Each year four of these are needed to anchor a leg strut on the outside of a lunar lander's cone. The cone leans 20 degrees from upright, is 4 mm thick, and has a radius of 606 mm at the datum. The datum is the centre of a 24.9 mm steel shank that leaves the surface squarely and must not load this part. The strut ends in a rod end with a 9 mm wide ball, a 20 mm eye and a 6 mm bore. Its centre lies 28 mm up the slope from the datum and 21 mm off the surface. Seen square to the surface, the strut leaves 44 degrees from the upslope line, toward the leg, which stands to the right as seen from outside, and it rises 47.5 degrees off the surface. A hard landing puts 5 kN along it, either way.

A 5 kN load that may reverse wants the rod end held on both sides, so the mount has a fork whose bolt stands square to the strut. The gap is 9.2 mm for the 9 mm ball. One cheek is 4.5 mm thick with a clear hole; the other is 7 mm and tapped M6, so the bolt needs no nut in a cramped place. Half the load on the thin cheek gives 2,500 / (6 × 4.5) = 93 MPa in bearing.

The part is milled from 6061-T6 in three set-ups: the plate and cheeks from above, the back, and the bolt's holes from the side. A five-axis mill saves the third. Its back is cut to a radius of about 650 mm, so that the plate lies on the cone. The plate is 8 mm thick and leaves 3 mm under the eye. Four M5 screws sit near its corners. The shank passes through a 25.5 mm hole with 0.3 mm of room all round, which keeps its load out of the mount as long as the mount is centred. The 5.5 mm screw holes here and in the cone let it shift by up to 0.5 mm, so 0.3 mm shims are set round the shank while the screws are tightened, and then taken out.

The part in build123d (millimetres):

```python
"""Left mount."""

import math
from build123d import *

sin = lambda degrees: math.sin(math.radians(degrees))
cos = lambda degrees: math.cos(math.radians(degrees))
tan = lambda degrees: math.tan(math.radians(degrees))
X, Y, Z = Vector(1, 0, 0), Vector(0, 1, 0), Vector(0, 0, 1)
PITCH = {3: 0.5, 4: 0.7, 5: 0.8, 6: 1, 8: 1.25, 10: 1.5, 12: 1.75, 14: 1.5, 16: 1, 30: 1.5}
CLEAR = {3: 3.4, 4: 4.5, 5: 5.5, 6: 6.6, 8: 9, 10: 10.5, 12: 13.5}
CONE_TOP = 755
CONE_R = 526
CONE_LEAN = 20
FOOT_R = 1122
BALL_Z = 18
LEG_LEAN = 18
STRUT_EYE = (-36, 30, 857)
MOUNT_ANGLE = 14
MOUNT_Z = 535
MOUNT_T = 8
OUTRIGGER_D = 25
MOUNT_SCREWS, MOUNT_EYE, MOUNT_CHEEKS = [(x, y) for x in (-25, 25) for y in (-15, 39)], (0, 28, 21), (4.5, 7)  # plain cheek, tapped cheek
ROD_END = {6: (9, 6.75, 20, 36, 24), 10: (14, 10.5, 28, 48, 32)}  # ball width, eye width, eye, to the stud's end, to the rod's end


def at(point, way=Z, x=None):
    return Location(Plane(origin=point, z_dir=way, x_dir=x))


def way_of(place, way=Z):
    return (place * Pos(way)).position - place.position


def spot(place, *point):
    return (place * Pos(*point)).position


def within(frame, places):
    return [frame.inverse() * p for p in places]


def cone_r(z):
    return CONE_R + (CONE_TOP - z) * tan(CONE_LEAN)


def on_cone(angle, z):
    """On the cone's outside: x runs round it, y up its slope."""
    return Rot(0, 0, angle) * at((cone_r(z), 0, z), (cos(CONE_LEAN), 0, sin(CONE_LEAN)), Y)


STRUT = Pos(FOOT_R, 0, BALL_Z) * Rot(0, -LEG_LEAN, 0)


def mount(side):
    return on_cone(side * MOUNT_ANGLE, MOUNT_Z)


def pin_between(eye, other, axis, toward):
    """The pin through an eye: square to its rod and to the axis of the piece that carries it; x points along the rod."""
    way = axis.cross(other - eye).normalized()
    return at(eye, way if way.dot(toward) > 0 else -way, other - eye)


def strut_pins(side):
    """The upper strut: at the leg's cap, and at the mount on the cone."""
    top, low = spot(STRUT, STRUT_EYE[0], side * STRUT_EYE[1], STRUT_EYE[2]), spot(mount(side), *MOUNT_EYE)
    return pin_between(top, low, way_of(STRUT), side * Y), pin_between(low, top, way_of(mount(side)), Z)


def drill(places, d, depth, through=True):
    """Drills into the active part. A blind hole ends in the drill's point."""
    end = [(d / 2, -depth - 1), (0, -depth - 1)] if through else [(d / 2, -depth), (0, -depth - d / 2 / tan(59))]
    tool = Solid.revolve(Face(Wire.make_polygon([(r, 0, z) for r, z in [(0, 1.5), (d / 2, 1.5), *end]])), 360, Axis.Z)
    add([p * tool for p in places], mode=Mode.SUBTRACT)


def tap(places, d, depth, through=False):
    """Taps the active part. A blind thread has three pitches of drilled hole under it."""
    core, deep = tap_drill(d) / 2, depth + 3 * PITCH[d]
    end = [(d / 2, -depth - 1), (0, -depth - 1)] if through else [(d / 2, -depth), (core, -depth), (core, -deep), (0, -deep - core / tan(59))]
    tool = Solid.revolve(Face(Wire.make_polygon([(r, 0, z) for r, z in [(0, 1.5), (d / 2, 1.5), *end]])), 360, Axis.Z)
    add([p * tool for p in places], mode=Mode.SUBTRACT)


def tap_drill(d):
    return round(d - PITCH[d] + 0.001, 1)


def cone_seat(frame, z):
    """The cone's side round height z of the frame's meridian, as the cylinder that a seat is milled to."""
    radius = cone_r(z) / cos(CONE_LEAN)
    return frame * Pos(0, -150, -radius) * Rot(-90, 0, 0) * Rot(0, 0, 90) * Solid.make_cylinder(radius, 300)


def fork_reach(d):
    return ROD_END[d][0] / 2 + 0.1


def level_way(place):
    way = way_of(place, X)
    return Vector(way.X, way.Y).normalized()


side = -1

pin = within(mount(side), [strut_pins(side)[1]])[0]
cheeks = at((pin.position.X, pin.position.Y, MOUNT_T), Z, level_way(pin))
gap, (plain, tapped), hand = fork_reach(6), MOUNT_CHEEKS, round(way_of(pin).dot(way_of(cheeks, Y)))
with BuildPart() as part:
    with BuildSketch(Plane.XY.offset(-2)), Locations((0, 12)):
        RectangleRounded(62, 66, 6)
    extrude(amount=MOUNT_T + 2)
    add(cone_seat(Pos(), MOUNT_Z - 20), mode=Mode.SUBTRACT)
    for way, thick in ((hand, plain), (-hand, tapped)):
        with Locations(cheeks * Pos(0, way * (gap + thick / 2))):
            Box(18, thick, MOUNT_EYE[2] - MOUNT_T + 9, align=(Align.CENTER, Align.CENTER, Align.MIN))
    drill([Pos(*p, MOUNT_T) for p in MOUNT_SCREWS], CLEAR[5], MOUNT_T + 1)
    drill([Pos(0, 0, MOUNT_T)], OUTRIGGER_D + 0.5, MOUNT_T)
    drill([pin * Pos(0, 0, gap + plain)], 6.2, plain)
    tap([pin * Pos(0, 0, -gap)], 6, tapped, through=True)

result = part.part
```
